- Closes the front of a servo motor, bolts it to the machine, and carries front bearing and shaft seal. Datum: machine face and shaft axis, z rearward.
- Machine: 100 mm square face, 95 mm register 5 high in a recess 10 deep, four M8 bolts on a 115 circle, on the diagonals.
- Housing: starts at z = 13.5, bore 91; M5 threads at (45, 28) and its three quarter turns. The joint takes a 1.5 mm O-ring.
- Bearing 52 × 15, front at z = 3, to stand 0.2 proud at the rear for a plate with four M3 screws, 30.5 from the axis on the diagonals.
- Lip seal 40 × 7 on a 24 mm shaft, back at z = 0.
- Shaft circlip against the bearing's front, z = 1.8 to 3, 32.7 across its lugs; it goes in from the front, before the seal.
- Winding begins at z = 24.3.
- Loads: 614 N across, 268 N along, 19.11 N m.
- Coolant splash, about 100 °C; 20,000 a year.

One piece has to line up register, bearing, seal and housing, so I die-cast it in A380 and turn those seats with 0.5 mm of stock. At 20,000 a year the die should pay.

The flange is 12 mm thick with 9 mm holes. The M5 heads sink into pockets whose floor is 6 mm behind the machine face; a 5 mm head then stays 1 mm below it and the flange sits flat. The seal needs 7 mm of depth ahead of the bearing, so a 48 mm nose stands 7 mm forward, inside the machine's recess.

The bearing hub is 61 mm outside and ends at z = 17.8, which leaves the ring 0.2 proud. Solid metal round it would be heavy and slow to freeze, so the space out to 85 mm is cored and eight 3.5 mm ribs tie hub to rim. The rear spigot is 5.5 mm long, with a groove 1.2 deep that squeezes the cord by a fifth.

CAD program (CadQuery, mm):

```python
"""Front flange."""

import math
import cadquery as cq

STOCK = 0.5  # left on cast faces that are machined
DRAFT = 1  # outer walls of die castings
CORE_DRAFT = 2  # their inner walls
LEAD_IN = 0.5
BLEND = 0.8  # on the edges of die castings
EDGE_BREAK = 0.3  # on cut edges that a hand meets
SLIP = 0.03  # off a spigot or stub that is pushed in by hand
PITCH = {2: 0.4, 3: 0.5, 4: 0.7, 5: 0.8, 6: 1}  # ISO metric coarse
CLEARANCE = {2: 2.2, 3: 3.4, 4: 4.5, 5: 5.5}
CORD_GROOVE_W = 2
CORD_GROOVE_H = 1.2
CORD_AT = 1.5  # from a spigot's shoulder to its groove
FRAME = 100
FLAT = 32.8  # half the width of a side
RELIEF = (37.4, FLAT)  # where a corner's flank meets its floor; an M8 mounting bolt has room for its 15 mm washer
LUG_R, EDGE_R, RELIEF_R = 4, 1.5, 3
TIE = (45, 28)  # the M5 screws into the housing, set like a pinwheel
TIE_NOTCH_W = 9.4
SPIGOT_L = 5.5
SHIELD_ROOM_D = 85  # inside the rear spigot
CORING_R, CORING_WALL, CORING_FROM, CORING_FLOOR = 46.6, 1.8, 12, 3.5  # pockets in the flange's corners, under the housing's end
FLANGE_T, FLANGE_R = 12, 8
MOUNT_D, MOUNT_CIRCLE = 9, 115
PILOT_D, PILOT_H, PILOT_RIM_D = 95, 5, 88
DISH_D, DISH_FOOT_D, DISH_Z = 79, 59, -1
NOSE_D, NOSE_H = 48, 7
FRONT_NOTCH_Z = 6
SEAL_D = 40
SEAL_W = 7
SEAL_DEPTH = 7.3
SEAL_WEB_D = 35
FRONT_BEARING = (25, 52, 15, 33.6, 34.2)  # 6205: bore, outside, width, and the two rings where they meet
FRONT_BEARING_Z = 3
FRONT_RELIEF_D, FRONT_RELIEF_H = 46, 0.8  # clears the inner ring
CLAMP_D = 72
CLAMP_GRIP = 0.2
CLAMP_SCREW_R, CLAMP_BOSS_D, CLAMP_THREAD = 30.5, 6.6, 6.5
FRONT_HUB_D, FRONT_FLOOR_Z = 61, 3
FRONT_HUB_Z = FRONT_BEARING_Z + FRONT_BEARING[2] - CLAMP_GRIP
CORE_PIN_D, CORE_PIN_AT, CORE_PIN_L = 3.2, (37.7, 29.8), 9.5  # it thins the metal beside each M5 screw
FRONT_RIBS, FRONT_RIB_W, FRONT_RIB_Z = 8, 3.5, 12
HOUSING_Z = 13.5
FRONT_BORE = 91


def polar(r, degrees):
    return r * math.cos(math.radians(degrees)), r * math.sin(math.radians(degrees))


def lean(height, degrees=CORE_DRAFT):
    """How far a drafted wall moves over its height."""
    return height * math.tan(math.radians(degrees))


def outline(*corners):
    """A face through corners (u, v), or (u, v, radius) where they are rounded."""
    face = cq.Face.makeFromWires(cq.Wire.makePolygon([cq.Vector(*c[:2]) for c in corners], close=True))
    for radius in sorted({c[2] for c in corners if len(c) > 2}):
        spots = [cq.Vector(*c[:2]) for c in corners if c[2:] == (radius,)]
        face = face.fillet2D(radius, [v for v in face.Vertices() if any((v.Center() - s).Length < 1e-6 for s in spots)])
    return face


def section(*corners):
    """Half a section through the axis, in (radius, z), to be revolved."""
    return cq.Workplane("XZ", obj=outline(*corners).moved(cq.Location((0, 0, 0), (1, 0, 0), 90)))


def drill_depth(d, thread):
    return round(thread + 2 * PITCH[d], 1)


def tapped(d, thread):
    """A blind tapped hole from z = 0 down, with the tap drill's run-out and point."""
    core, deep = (d - PITCH[d]) / 2, drill_depth(d, thread)
    return section((0, 0), (d / 2, 0), (d / 2, -thread), (core, -thread), (core, -deep), (0, -deep - lean(core, 20))).revolve()


TIES = [(TIE[0], TIE[1]), (-TIE[1], TIE[0]), (-TIE[0], -TIE[1]), (TIE[1], -TIE[0])]
MOUNTS = [polar(MOUNT_CIRCLE / 2, 45 + 90 * k) for k in range(4)]
CLAMP_SCREWS = [polar(CLAMP_SCREW_R, 45 + 90 * k) for k in range(4)]


def frame_outline():
    """The square with relieved corners that the flange shares with the housing; the lug round each M5 screw is rounder."""
    corner = [(FRAME / 2, FLAT, LUG_R), (*RELIEF, RELIEF_R), (*RELIEF[::-1], RELIEF_R), (FLAT, FRAME / 2, EDGE_R)]
    turns = [(1, 0), (0, 1), (-1, 0), (0, -1)]
    return outline(*[(x * c - y * s, x * s + y * c, r) for c, s in turns for x, y, r in corner])


def tie_notch(depth):
    """The pocket for an M5 screw's head, from its mouth at z = 0 up. It runs out along x."""
    r = TIE_NOTCH_W / 2 + lean(depth, DRAFT)
    mouth = outline(*[(x, y, r - 0.05) for x, y in [(-r, -r), (3 * r, -r), (3 * r, r), (-r, r)]])
    return cq.Workplane(obj=mouth).extrude(depth, taper=DRAFT)


def corner_coring(depth):
    """Pockets that keep one of the flange's corners thin, on both sides of its relief. They sink from z = 0 down."""
    side, flank, lug = FRAME / 2 - CORING_WALL, FLAT - CORING_WALL, TIE[1] - TIE_NOTCH_W / 2 - CORING_WALL
    large = outline((CORING_FROM, FLAT), (CORING_FROM, side, 1.1), (flank, side, 1.5), (flank, FLAT))
    small = outline((FLAT, CORING_FROM), (side, CORING_FROM, 1.1), (side, lug, 1.5), (FLAT, lug))
    disc = cq.Face.makeFromWires(cq.Wire.makeCircle(CORING_R, cq.Vector(0, 0, 0), cq.Vector(0, 0, 1)))
    pockets = []
    for blank in (large, small):
        mouth = blank.cut(disc).Faces()[0]
        mouth = mouth.fillet2D(1.1, [v for v in mouth.Vertices() if abs(math.hypot(v.X, v.Y) - CORING_R) < 1e-4])
        pockets.append(cq.Workplane(obj=mouth).extrude(-depth, taper=CORE_DRAFT).faces("<Z").edges().fillet(0.6))
    return pockets[0].union(pockets[1])


def spigot(d, face, way):
    """A spigot's turned contour from its end to its shoulder at z = face; it points along way."""
    r, end = (d - SLIP) / 2, face + way * SPIGOT_L
    return [(r - LEAD_IN, end), (r, end - way * LEAD_IN), (r, face)]


def cord_groove(bore, face, way):
    root, a, b = bore / 2 - CORD_GROOVE_H, face + way * CORD_AT, face + way * (CORD_AT + CORD_GROOVE_W)
    return section((root, a), (bore / 2, a), (bore / 2, b), (root, b))


FRONT_SEAT = [(FRONT_BEARING[1] / 2 + LEAD_IN, FRONT_HUB_Z), (FRONT_BEARING[1] / 2, FRONT_HUB_Z - LEAD_IN), (FRONT_BEARING[1] / 2, FRONT_BEARING_Z),
              (FRONT_RELIEF_D / 2, FRONT_BEARING_Z), (FRONT_RELIEF_D / 2, FRONT_BEARING_Z - FRONT_RELIEF_H), (SEAL_WEB_D / 2, FRONT_BEARING_Z - FRONT_RELIEF_H),
              (SEAL_WEB_D / 2, SEAL_DEPTH - NOSE_H)]
SEAL_SEAT = [(SEAL_D / 2 + 0.3, -NOSE_H), (SEAL_D / 2, 1 - NOSE_H), (SEAL_D / 2, SEAL_DEPTH - NOSE_H), (SEAL_WEB_D / 2, SEAL_DEPTH - NOSE_H)]
PILOT = [(PILOT_D / 2 - LEAD_IN, -PILOT_H), (PILOT_D / 2, LEAD_IN - PILOT_H), (PILOT_D / 2, 0)]
CLAMP_FACE = [(CLAMP_D / 2 + 1, HOUSING_Z + SPIGOT_L), (CLAMP_D / 2 + 1, FRONT_HUB_Z)]
FLANGE_PARTING = FLANGE_T - BLEND


def flange_coring():
    """The pockets and the core pin of one corner."""
    pin = cq.Solid.makeCone(CORE_PIN_D / 2 - lean(CORE_PIN_L), CORE_PIN_D / 2, CORE_PIN_L, cq.Vector(*CORE_PIN_AT, -CORE_PIN_L), cq.Vector(0, 0, 1))
    coring = corner_coring(HOUSING_Z + STOCK - CORING_FLOOR).union(cq.Workplane(obj=pin))
    return coring.translate((0, 0, HOUSING_Z + STOCK))


def front_flange_casting():
    spigot_r, spigot_end, bore_r, hub_end = FRONT_BORE / 2 + STOCK, HOUSING_Z + SPIGOT_L, FRONT_BEARING[1] / 2 - STOCK, FRONT_HUB_Z + STOCK
    half = FRAME / 2
    square = outline((-half, -half, FLANGE_R), (half, -half, FLANGE_R), (half, half, FLANGE_R), (-half, half, FLANGE_R))
    casting = (
        cq.Workplane(obj=square).extrude(-(FLANGE_PARTING + STOCK), taper=DRAFT)
        .union(cq.Workplane(obj=square).extrude(BLEND, taper=3 * DRAFT))
        .translate((0, 0, FLANGE_PARTING))
        .faces(">Z").edges().fillet(BLEND - 0.1)  # the ears' edges
    )
    notch = tie_notch(FRONT_NOTCH_Z + STOCK).translate((*TIE, -STOCK))
    for k in range(4):
        casting = casting.cut(notch.rotate((0, 0, 0), (0, 0, 1), 90 * k))
    casting = casting.faces("<Z").edges().chamfer(STOCK + EDGE_BREAK)  # deeper than the stock, so the turned face keeps a broken edge
    casting = casting.union(cq.Workplane(obj=frame_outline()).extrude(HOUSING_Z + STOCK - FLANGE_PARTING).translate((0, 0, FLANGE_PARTING)))
    casting = casting.union(section(
        (0, STOCK), (PILOT_D / 2 + STOCK, STOCK), (PILOT_D / 2 + STOCK - lean(PILOT_H), -PILOT_H), (PILOT_RIM_D / 2, -PILOT_H), (DISH_D / 2, DISH_Z, 2),
        (DISH_FOOT_D / 2, DISH_Z, 2), (NOSE_D / 2 + 2, -PILOT_H, 2), (NOSE_D / 2, -NOSE_H), (0, -NOSE_H)).revolve())  # pilot, dish and seal nose
    casting = casting.union(section((0, HOUSING_Z), (spigot_r, HOUSING_Z), (spigot_r - lean(SPIGOT_L), spigot_end), (0, spigot_end)).revolve())
    deep = hub_end - FRONT_FLOOR_Z
    casting = casting.cut(section(
        (0, spigot_end), (0, hub_end), (FRONT_HUB_D / 2, hub_end), (FRONT_HUB_D / 2 + lean(deep), FRONT_FLOOR_Z, 1.5), (SHIELD_ROOM_D / 2 - lean(deep), FRONT_FLOOR_Z, 1.5),
        (SHIELD_ROOM_D / 2, spigot_end)).revolve())  # cored round the bearing hub
    for x, y in CLAMP_SCREWS:
        boss = cq.Solid.makeCone(CLAMP_BOSS_D / 2 + lean(deep + 1), CLAMP_BOSS_D / 2, deep + 1, cq.Vector(x, y, FRONT_FLOOR_Z - 1), cq.Vector(0, 0, 1))
        casting = casting.union(cq.Workplane(obj=boss))
    ribs = (
        cq.Workplane("XY", origin=(0, 0, FRONT_FLOOR_Z - 1))
        .polarArray((FRONT_HUB_D + SHIELD_ROOM_D) / 4, 0, 360, FRONT_RIBS)
        .rect((SHIELD_ROOM_D - FRONT_HUB_D) / 2 + 2, FRONT_RIB_W)
        .extrude(FRONT_RIB_Z - FRONT_FLOOR_Z + 1, taper=CORE_DRAFT)
    )
    casting = casting.union(ribs)
    web_r, shoulder = SEAL_WEB_D / 2 - STOCK, FRONT_BEARING_Z + STOCK
    web = (SEAL_DEPTH - NOSE_H - STOCK, shoulder - FRONT_RELIEF_H)
    casting = casting.cut(section(
        (0, hub_end), (bore_r + 0.2, hub_end), (bore_r + 0.2 - lean(deep), shoulder, 0.8), (FRONT_RELIEF_D / 2 - STOCK, shoulder),
        (FRONT_RELIEF_D / 2 - 2 * STOCK, web[1]), (web_r, web[1]), (web_r - lean(web[1] - web[0]), web[0]),
        (SEAL_D / 2 - STOCK - lean(SEAL_W), web[0], 0.8), (SEAL_D / 2 - STOCK, -NOSE_H), (0, -NOSE_H)).revolve())  # cored bores
    coring = flange_coring()
    for k in range(4):
        casting = casting.cut(coring.rotate((0, 0, 0), (0, 0, 1), 90 * k))
    return casting


turned = spigot(FRONT_BORE, HOUSING_Z, 1)
flange = (
    front_flange_casting()
    .cut(section(*PILOT, (FRAME, 0), (FRAME, -PILOT_H)).revolve())
    .cut(section(*turned, (FRAME, HOUSING_Z), (FRAME, turned[0][1])).revolve())
    .cut(cord_groove(FRONT_BORE, HOUSING_Z, 1).revolve())
    .cut(section((0, CLAMP_FACE[0][1]), *CLAMP_FACE, *FRONT_SEAT, *SEAL_SEAT[-2::-1], (0, -NOSE_H)).revolve())
)
for face in (cq.Workplane("XY", origin=(0, 0, FLANGE_T)), cq.Workplane("XY").workplane(invert=True)):
    flange = flange.copyWorkplane(face).pushPoints(MOUNTS).cskHole(MOUNT_D, MOUNT_D + 2 * EDGE_BREAK, 90, depth=FLANGE_T)
flange = flange.copyWorkplane(cq.Workplane("XY", origin=(0, 0, HOUSING_Z + SPIGOT_L))).pushPoints(TIES).hole(CLEARANCE[5])
clamp_hole = tapped(3, CLAMP_THREAD)
for x, y in CLAMP_SCREWS:
    flange = flange.cut(clamp_hole.translate((x, y, FRONT_HUB_Z)))

result = flange
```
